We need the large gear of a robot's waist drive, 300 a year. It passes the motor's torque to the hollow input sleeve of a reducer.

Take the sleeve's end face as zero, up positive.
- Sleeve: 110 mm outside, 62 mm bore, six M5 threads on a 96 mm circle. It locates the gear.
- Pinion: 25 teeth, module 1.5, 20°, axis 87.75 mm away, teeth from -3 to +14.
- A fixed 58 mm tube passes through the middle.
- A 70 x 90 x 10 bearing steadies the gear's upper end; its inner ring sits from +17 to +27.
- The housing is 150 mm across inside, with its ceiling at +16 outside the bearing.

The motor gives 7.2 N m at its peak, in both directions, and the gear turns at up to about 920 rpm in grease.

The centre distance fixes the teeth: 2 x 87.75 / 1.5 - 25 = 92. They are thinned by 0.08 mm for backlash.

Peak tooth force is 7.2 N m / 18.75 mm = 384 N, only about 40 MPa at the root of a 15 mm face. Wear decides, so the gear is 16MnCr5, hobbed and case-hardened, with the bearing seat and pilot ground afterwards. The hub is 75 mm across, well under the 134 mm root circle, so the hob runs out freely at both ends.

A recess 2 mm deep centres the gear on the sleeve. Six M5 heads sink into 10 mm counterbores and clamp 7 mm of metal, so no screw head stands above the teeth. The 62 mm bore clears the fixed tube by 2 mm all round. The bearing seat is 70.02 mm, for a light press, and its shoulder stands 4 mm above the teeth, which keeps them 3 mm below the ceiling.

The part in build123d (millimetres):

```python
"""Centre gear. z = 0 is its lower face, 2 mm below the sleeve's end face."""

import math
from typing import NamedTuple
from build123d import *

STOCK = 3
LEAD_IN = 0.5
PRESS = 0.02  # a bearing's interference
CLEAR = {3: 3.4, 4: 4.5, 5: 5.5, 6: 6.6, 8: 9, 10: 11, 12: 13.5, 16: 18}
COUNTERBORE = {3: 6.5, 4: 8, 5: 10, 6: 11, 8: 14, 10: 17.5, 16: 34}
DRILL_POINT = 140


class Ring(NamedTuple):
    """A circle of screws."""
    pcd: float
    count: int
    size: int
    start: float = 0

    def at(self, u=0, v=0):
        return [polar(self.pcd / 2, self.start + k * 360 / self.count, u, v) for k in range(self.count)]


class Cycloid(NamedTuple):
    """Cycloidal reducer with its angular-contact pair; heights count from the carrier's face."""
    rated: int
    ratio: float
    carrier_d: float
    body_d: float
    flange_d: float
    flange: tuple
    length: float
    bore: float
    carrier_screws: Ring
    case_screws: Ring
    grams: int


J1_GEAR = Cycloid(490, 32.5, 172, 191, 222, (30, 54), 70, 62, Ring(140, 9, 10), Ring(206, 12, 8, 15), 14600)
MODULE = 1.5
WHEEL_TEETH = 92
BACKLASH = 0.08
SLEEVE_D = 110
WHEEL_SCREWS = Ring(96, 6, 5)
WHEEL_RECESS, WHEEL_FACE, WHEEL_SHOULDER = 2, 15, 19
WHEEL_BEARING = (70, 90, 10)


def top(z=0):
    return Plane((0, 0, z), (1, 0, 0), (0, 0, 1))


def spots(plane, points):
    """Points are (x, y), (x, z) or (y, z), from whichever side the plane is seen."""
    way = math.copysign(1, sum(plane.y_dir))
    return [(u, way * v) for u, v in points]


def centred(plane, point):
    return Plane(plane.from_local_coords(spots(plane, [point])[0]), plane.x_dir, plane.z_dir)


def polar(radius, angle, u=0, v=0):
    return u + radius * math.cos(math.radians(angle)), v + radius * math.sin(math.radians(angle))


def outline(plane, corners, radius=0):
    points = spots(plane, corners)
    if sum(a[0] * b[1] - a[1] * b[0] for a, b in zip(points, points[1:] + points[:1])) < 0:
        points.reverse()
    with BuildSketch(plane) as sketch:
        Polygon(*points, align=None)
        if radius:
            fillet(sketch.vertices(), radius)
    return sketch.sketch


def gear_outline(plane, module, teeth):
    """Involute teeth, 20 degrees, the first on the x axis."""
    pitch_r, pressure = module * teeth / 2, math.radians(20)
    base_r, root_r, tip_r = pitch_r * math.cos(pressure), pitch_r - 1.25 * module, pitch_r + module
    involute = lambda r: math.tan(a := math.acos(base_r / r)) - a
    half = lambda r: math.degrees((math.pi * module / 2 - BACKLASH) / (2 * pitch_r) + involute(pitch_r) - involute(max(r, base_r)))
    radii = [root_r + (tip_r - root_r) * k / 4 for k in range(5)]
    with BuildSketch(plane) as sketch:
        with BuildLine():
            with BuildLine(mode=Mode.PRIVATE) as tooth:
                Spline(*[polar(r, -half(r)) for r in radii])
                ThreePointArc(polar(tip_r, -half(tip_r)), (tip_r, 0), polar(tip_r, half(tip_r)))
                Spline(*[polar(r, half(r)) for r in reversed(radii)])
                ThreePointArc(polar(root_r, half(root_r)), polar(root_r, 180 / teeth), polar(root_r, 360 / teeth - half(root_r)))
            add([edge.rotate(Axis.Z, k * 360 / teeth) for k in range(teeth) for edge in tooth.edges()])
        make_face()
    return sketch.sketch


def pad(plane, corners, height, radius=0, draft=0, mode=Mode.ADD):
    extrude(outline(plane, corners, radius), height, dir=plane.z_dir, taper=draft, mode=mode)


def broken(profile):
    """A profile of (diameter, height) or (diameter, height, chamfer), with its chamfers drawn out."""
    points = []
    for before, (d, z, *size), after in zip(profile[-1:] + profile[:-1], profile, profile[1:] + profile[:1]):
        for other in (before, after) if size else ():
            share = size[0] / math.hypot((other[0] - d) / 2, other[1] - z)
            points.append((d + (other[0] - d) * share, z + (other[1] - z) * share))
        points += [] if size else [(d, z)]
    return points


def turned(profile, plane=Plane.XY, at=(0, 0), mode=Mode.ADD):
    """Revolves a closed profile about the plane's normal."""
    plane = centred(plane, at)
    with BuildSketch(Plane(plane.origin, plane.x_dir, -plane.y_dir)) as sketch:
        Polygon(*[(d / 2, z) for d, z in broken(profile)], align=None)
    revolve(sketch.sketch, Axis(plane.origin, plane.z_dir), mode=mode)


class Seat(NamedTuple):
    """A milled face or pocket: all that stands on the plane within the outline is cut away."""
    name: str
    plane: Plane
    corners: list
    height: float = STOCK + 1
    radius: float = 0
    fit: bool = False  # its flanks are finished to size


class Bore(NamedTuple):
    """A round seat below the plane."""
    name: str
    plane: Plane
    d: float
    depth: float
    at: tuple = (0, 0)
    fit: bool = False  # H7, with a lead-in
    island: float = 0  # the diameter that is left standing in its middle


class Holes(NamedTuple):
    """Drilled holes below the plane, with a thread or a counterbore (diameter, height above the plane)."""
    name: str
    plane: Plane
    at: list
    d: float
    depth: float
    thread: tuple = ()  # size, pitch, length
    counterbore: tuple = ()
    reamed: bool = False
    countersink: float = 0


def cleared(name, plane, at, size, grip, sunk=0, seat_d=0):
    """Clearance holes for screws whose heads bear on the plane."""
    return Holes(name, plane, at, CLEAR[size], grip + 0.5, counterbore=(seat_d or COUNTERBORE[size], sunk) if sunk else ())


def point_length(d):
    return d / 2 / math.tan(math.radians(DRILL_POINT / 2))


def machine(features):
    """Cuts the features from the piece that is being built."""
    for f in features:
        if isinstance(f, Seat):
            pad(f.plane, f.corners, f.height, f.radius, mode=Mode.SUBTRACT)
        elif isinstance(f, Bore):
            mouth = [(f.d, -LEAD_IN), (f.d + 2 * LEAD_IN, 0)] if f.fit else [(f.d, 0)]
            turned([(f.island, -f.depth), (f.d, -f.depth), *mouth, (f.island, 0)], f.plane, f.at, Mode.SUBTRACT)
        else:
            profile = [(0, -f.depth - point_length(f.d)), (f.d, -f.depth)]
            profile += [(f.d, -f.thread[2]), (f.thread[0], -f.thread[2]), (f.thread[0], 0)] if f.thread else [(f.d, (f.d - f.countersink) / 2), (f.countersink, 0)] if f.countersink else [(f.d, 0)]
            profile += [(f.counterbore[0], 0), f.counterbore, (0, f.counterbore[1])] if f.counterbore else [(0, 0)]
            with BuildPart(mode=Mode.PRIVATE) as hole:
                turned(profile)
            add([centred(f.plane, p).location * hole.part for p in f.at], mode=Mode.SUBTRACT)


WHEEL_TIP = MODULE * (WHEEL_TEETH + 2)
WHEEL_SEAT, WHEEL_TOP, WHEEL_GRIP = WHEEL_BEARING[0] + PRESS, WHEEL_SHOULDER + WHEEL_BEARING[2] - 1, 7
CENTRE_GEAR = [(J1_GEAR.bore, WHEEL_RECESS), (SLEEVE_D, WHEEL_RECESS), (SLEEVE_D, 0, LEAD_IN), (WHEEL_TIP, 0), (WHEEL_TIP, WHEEL_FACE), (WHEEL_BEARING[0] + 5, WHEEL_FACE),
               (WHEEL_BEARING[0] + 5, WHEEL_SHOULDER), (WHEEL_SEAT, WHEEL_SHOULDER), (WHEEL_SEAT, WHEEL_TOP, LEAD_IN), (J1_GEAR.bore, WHEEL_TOP, LEAD_IN)]
CENTRE_GEAR_CUTS = [cleared("sleeve screws", top(WHEEL_RECESS + WHEEL_GRIP), WHEEL_SCREWS.at(), 5, WHEEL_GRIP, WHEEL_FACE - WHEEL_RECESS - WHEEL_GRIP)]


def cut_teeth(teeth, face):
    with BuildSketch() as gaps:
        Circle(MODULE * teeth)
        add(gear_outline(top(), MODULE, teeth), mode=Mode.SUBTRACT)
    extrude(gaps.sketch, face, mode=Mode.SUBTRACT)


with BuildPart() as gear:
    turned(CENTRE_GEAR)
    machine(CENTRE_GEAR_CUTS)
    cut_teeth(WHEEL_TEETH, WHEEL_FACE)

result = gear.part
```
